This part carries the turning table of a filament printer and joins its bearing, gearbox and bench. Positions count from the table's axis.

- Bench: two level decks, their inner edges at y = ±70 mm. Slots for M8 nuts run along x at y = ±130 mm.
- Bearing on top: fixed outer ring 120 mm across, eight M5 screws on 105 mm. The inner ring turns, 84 mm across at its lower face, and must not rub.
- Gearbox below, between the decks: 40 mm pilot, four M5 threads on 52 mm at 45 degrees. Its shaft comes up through the part, in line with the bearing.
- An M8 × 1 switch stands upright at (141, 0); an M20 × 1.5 cable elbow screws in at (90, 45).
- Load: 6 kg of table and print, 20 N m peak torque.
- The fitter must be able to level the table.
- Four a year.

Bearing and gearbox must share one axis, and the rest is a flat bridge between two decks. So I take a 304 × 284 × 10 mm plate of aluminium 6061-T6, laser-cut with its four deck holes at ±130 mm.

The bearing's seat, 2 mm deep, and the 40 mm pilot bore are milled in one set-up, which puts them in line. Inside the seat a 92 mm relief goes 1 mm deeper, so the inner ring turns free. The gearbox screws are countersunk in that relief, where the plate is 7 mm thick; about 4 mm is left under their heads.

Ten millimetres also gives the cable elbow six turns of thread. For levelling, four M6 set screws at (±142, ±116) bear on the deck's face between the slots, beside the M8 screws that pull the plate down.

CAD program (FreeCAD, mm):

```python
"""Table mount."""

import math
import FreeCAD as App
import Part
from FreeCAD import Vector

UP = Vector(0, 0, 1)
DOWN = Vector(0, 0, -1)
CLEARANCE = {5: 5.5, 8: 9}  # ISO 273, medium
SUNK_HEAD = 2.24
LEAD_IN, PILOT_PLAY = 0.4, 0.04


# Each kind of hole gives (spots, along, d, depth, countersink).
def clear(m, spots, along, depth):
    """Clearance holes for screws of size m."""
    return spots, along, CLEARANCE[m], depth, 0


def sunk(m, spots, along, depth):
    return spots, along, CLEARANCE[m], depth, round(SUNK_HEAD * m, 2)


def tapped(m, spots, along, depth):
    return spots, along, m, depth, 0


def reamed(d, spots, along, depth):
    return spots, along, d, depth, d + 2 * LEAD_IN


def grid(xs, ys, z):
    """All points with those coordinates."""
    return [Vector(x, y, z) for x in xs for y in ys]


def both(half, middle=0):
    return (middle - half, middle + half)


def polar(r, angle):
    return (r * math.cos(math.radians(angle)), r * math.sin(math.radians(angle)))


def bolt_circle(d, count, z, start=0):
    return [Vector(*polar(d / 2, start + 360 * k / count), z) for k in range(count)]


PLATE_T = 10
LEG_OFFSET = 130
ELBOW_THREAD = 20
ELBOW_AT = (90, 45)  # from the table's axis
RING_OD = 120
RING_OUTER_PCD = 105
MOUNT_W, MOUNT_D, RING_SEAT, RING_RELIEF = 304, 284, 2, (92, 3)
GEARBOX_PILOT = 40
GEARBOX_PCD = 52
INDEX_R = 141
JACKS = (both(142), both(116))  # beside each screw of the mount a set screw bears on the deck: they level the table
TABLE_MOUNT_HOLES = {
    "decks": clear(8, grid(both(LEG_OFFSET), both(LEG_OFFSET), 0), DOWN, PLATE_T),
    "ring": tapped(5, bolt_circle(RING_OUTER_PCD, 8, -RING_SEAT), DOWN, PLATE_T - RING_SEAT),
    "gearbox": sunk(5, bolt_circle(GEARBOX_PCD, 4, -RING_RELIEF[1], 45), DOWN, PLATE_T - RING_RELIEF[1]),
    "index": tapped(8, [Vector(INDEX_R, 0, 0)], DOWN, PLATE_T),
    "jacks": tapped(6, grid(*JACKS, 0), DOWN, PLATE_T),
    "conduit": tapped(ELBOW_THREAD, [Vector(*ELBOW_AT, 0)], DOWN, PLATE_T)}


def drill(shape, table):
    """Cuts a table of holes."""
    for spots, along, d, depth, countersink in table.values():
        for spot in spots:
            shape = shape.cut(Part.makeCylinder(d / 2, depth, spot, along))
            if countersink:
                shape = shape.cut(Part.makeCone(countersink / 2, d / 2, (countersink - d) / 2, spot, along))
    return shape


part = Part.makeBox(MOUNT_W, MOUNT_D, PLATE_T, Vector(-MOUNT_W / 2, -MOUNT_D / 2, -PLATE_T))
part = part.makeFillet(3, [e for e in part.Edges if abs(e.Length - PLATE_T) < 1e-6])
part = part.cut(Part.makeCylinder(RING_RELIEF[0] / 2, RING_RELIEF[1], Vector(0, 0, 0), DOWN))
part = drill(part, {
    "seat": reamed(RING_OD + PILOT_PLAY, [Vector(0, 0, 0)], DOWN, RING_SEAT),
    "pilot": reamed(GEARBOX_PILOT, [Vector(0, 0, -PLATE_T)], UP, PLATE_T),
    **TABLE_MOUNT_HOLES})

result = part.removeSplitter()
Part.show(result)
```
